Two arms, joined by a cross plate, carry a grill's hood out in front of its vertical guide rods.

- Datum: the rod's axis (15.875 diameter), and the upper stop's face with the hood raised.
- Hood: M6 bolts 169 and 309 ahead, 20 down.
- Cross plate: 3 thick and 80 high, centred 98.5 down, its front face 37.8 ahead.
- Rollers on M8 axles run 21.9 from the rod's axis, one low in front and one high behind. Opposite each, an M8 keeper stands about 15.2 off and needs adjusting.
- Stops above and below, 26 ahead, their faces 425 apart. Travel is 140.
- A cable clip, M5, is 21 ahead and 90 down.
- Back panel 41 behind; front slot 20 wide.
- Load on one arm: up to 167 N from a hand 471 ahead, plus half of an 11 kg hood.
- Warm, greasy air. 3,000 a year.

The arm is a flat plate on edge, deep in the direction of the load and thin enough for the slot. I laser cut it from 3 mm mild steel and zinc plate it after welding.

The part that reaches out is 40 deep. At its root the hand gives 167 x 434 = 72 N·m and the hood about 11 more. Over 3 x 40²/6 = 800 mm³ that is 104 MPa, with a 3 mm radius in the corner.

The upright part is 75 wide and 285 high, which is the 425 between the stops less the travel. The plate's own edges therefore meet the stops. The roller axles sit 25 from top and bottom, 235 apart, since a long span lowers the roller forces.

The keepers' holes are slots with 3 mm of travel, so each can be set against the rod. A notch 3 deep in the front edge locates the cross plate for welding. One outline serves both sides.

CAD program (FreeCAD, mm):

```python
"""Arm, seen from the side: x runs back from a line 48 ahead of the rod's axis, y runs up from the upper stop's face."""

from math import pi, sin
import FreeCAD as App
import Part
from FreeCAD import Vector

SIDES = (-1, 1)
plate = 3
clear_m5 = 5.5
clear_m6 = 6.6
floor_z = 27
stroke = 140
beam_h = 23
foot_beam_z = floor_z + beam_h
head_beam_z = 505
rod_d = 5 / 8 * 25.4  # ground 5/8 inch bar
rod_y = 48
pitch = 6
teeth = 18
pitch_r = pitch / 2 / sin(pi / teeth)
centres = 67 * pitch
mid_z = (foot_beam_z + head_beam_z) / 2
shaft_zs = (mid_z - centres / 2, mid_z + centres / 2)
anchor_t = 2.5
weight_t = 30
cross_z = shaft_zs[0] + 52.5 * pitch
cross_y, cross_h = rod_y - pitch_r - weight_t / 2 - anchor_t - plate, 80
buffer_h = 15
arm_top, arm_bottom = head_beam_z - buffer_h, foot_beam_z + buffer_h + stroke
arm_back, arm_reach, arm_h = 85, 280, 40
roller_root = 28
roller_offset, roller_inset, axle_hole = (rod_d + roller_root) / 2, 25, 8.4
roller_zs = (arm_bottom + roller_inset, arm_top - roller_inset)
keeper_d = 14
keeper_gap = 0.3
keeper_slide = 3
keeper_offset = (rod_d + keeper_d) / 2 + keeper_gap
hood_d = 375
hood_gap = 5
hood_y = -hood_gap - hood_d / 2
rail_y = hood_y + plate / 2
rail_bolt_y = 70
pillar_y = 27
pillar_z = 400

axles, keepers = (
    [(rod_y + k * offset, z - arm_top) for k, z in zip(SIDES, roller_zs)]
    for offset in (roller_offset, -keeper_offset)
)
arm_bolts = [(rail_y + k * rail_bolt_y, -arm_h / 2) for k in SIDES]


def hole(x, y, d):
    return Part.makeCylinder(d / 2, 2 * plate, Vector(x, y, -plate))


def slot(x, y, slide, d):
    a, r = slide / 2, d / 2
    edges = [
        Part.LineSegment(Vector(-a, -r, 0), Vector(a, -r, 0)),
        Part.Arc(Vector(a, -r, 0), Vector(a + r, 0, 0), Vector(a, r, 0)),
        Part.LineSegment(Vector(a, r, 0), Vector(-a, r, 0)),
        Part.Arc(Vector(-a, r, 0), Vector(-a - r, 0, 0), Vector(-a, -r, 0)),
    ]
    face = Part.Face(Part.Wire([e.toShape() for e in edges]))
    return face.translated(Vector(x, y, -plate)).extrude(Vector(0, 0, 2 * plate))


bottom = arm_bottom - arm_top
outline = [
    (-arm_reach, 0),
    (-arm_reach, -arm_h),
    (cross_y, -arm_h),
    (cross_y, bottom),
    (arm_back, bottom),
    (arm_back, 0),
]
points = [Vector(x, y, -plate / 2) for x, y in outline]
arm = Part.Face(Part.makePolygon(points + points[:1])).extrude(Vector(0, 0, plate))
arm = arm.makeFillet(3, [e for e in arm.Edges if e.BoundBox.ZLength > plate / 2])

notch_h = cross_h + 0.4
cutters = [
    Part.makeBox(
        2 * plate, notch_h, 2 * plate,
        Vector(cross_y - plate, cross_z - arm_top - notch_h / 2, -plate),
    )
]
cutters += [slot(x, y, keeper_slide, axle_hole) for x, y in keepers]
cutters += [hole(x, y, axle_hole) for x, y in axles]
cutters += [hole(x, y, clear_m6) for x, y in arm_bolts]
cutters.append(hole(pillar_y, pillar_z - arm_top, clear_m5))

result = arm.cut(cutters)
Part.show(result)
```
